Each end of a servo motor's magnet rotor needs a ring that keeps the magnets from creeping along the axis, supports the last turns of the glass band wound over them, and offers metal that can be drilled away for balancing. The shaft's seat is 25.04 mm across; measured from the end face of the 42 mm rotor core that the ring lies against, the magnets end 0.5 mm inside, are 58 mm across outside, and 6 mm of seat is left for the ring. The rotor turns at 3000 rpm and reaches 115 °C, the magnets' field must not leak away through the ring, and 3,000 are made a year.

The ring touches the ends of the magnetic circuit, so steel would short part of the field. Aluminium 6061-T6 does not, and it drills easily for balancing.

It is turned and reamed from bar: bore 25.00 mm, outside 58 mm, level with the magnets so that the band runs on without a step. It is 6 mm thick, which fills the seat and gives the drill some depth.

The 0.04 mm press fit has to survive heat, since aluminium grows more than the steel shaft. At 115 °C the bore gains 25 × 11.5 × 10⁻⁶ × 95 = 0.027 mm on the shaft, which leaves 0.013 mm of grip at the nominal sizes. A bore reamed to the usual H7 may be up to 0.021 mm over, and the hot ring would then be loose. So the bore must be reamed to N7, 24.972 to 24.993 mm, just under the 25.00 mm drawn, and the seat ground to 25.04 ± 0.006 mm: at least 0.041 − 0.027 = 0.014 mm of grip is then left at 115 °C. Pressing flattens the roughness of both surfaces, which at Rz 6 µm in the bore and 4 µm on the seat takes 0.8 × (6 + 4) = 8 µm of it. The last 0.006 mm still presses with about 8 MPa, which at a friction of 0.1 holds the ring against some 300 N, and no screw or adhesive is needed on the shaft.

All edges are broken by 0.5 mm, so that the ring starts straight on its seat and does not cut the glass tape. Both faces are alike, and it can't be fitted the wrong way round.

The part in CadQuery (millimetres):

```python
"""Magnet ring. Fences the magnets in, carries the band's ends, and is spotted to balance the rotor."""

import cadquery as cq

LEAD_IN = 0.5
STATOR_BORE = 60
AIR_GAP = 0.5
BAND_T = 0.5
MAGNETS_D = STATOR_BORE - 2 * (AIR_GAP + BAND_T)
MAGNET_RING_T = 6
ROTOR_SEAT_D = 25

bore = ROTOR_SEAT_D
outside = MAGNETS_D
length = MAGNET_RING_T
edge = LEAD_IN

# A ring from z = 0, with all four edges broken.
result = (
    cq.Workplane("XY")
    .circle(outside / 2)
    .circle(bore / 2)
    .extrude(length)
    .edges("%CIRCLE")
    .chamfer(edge)
)
```
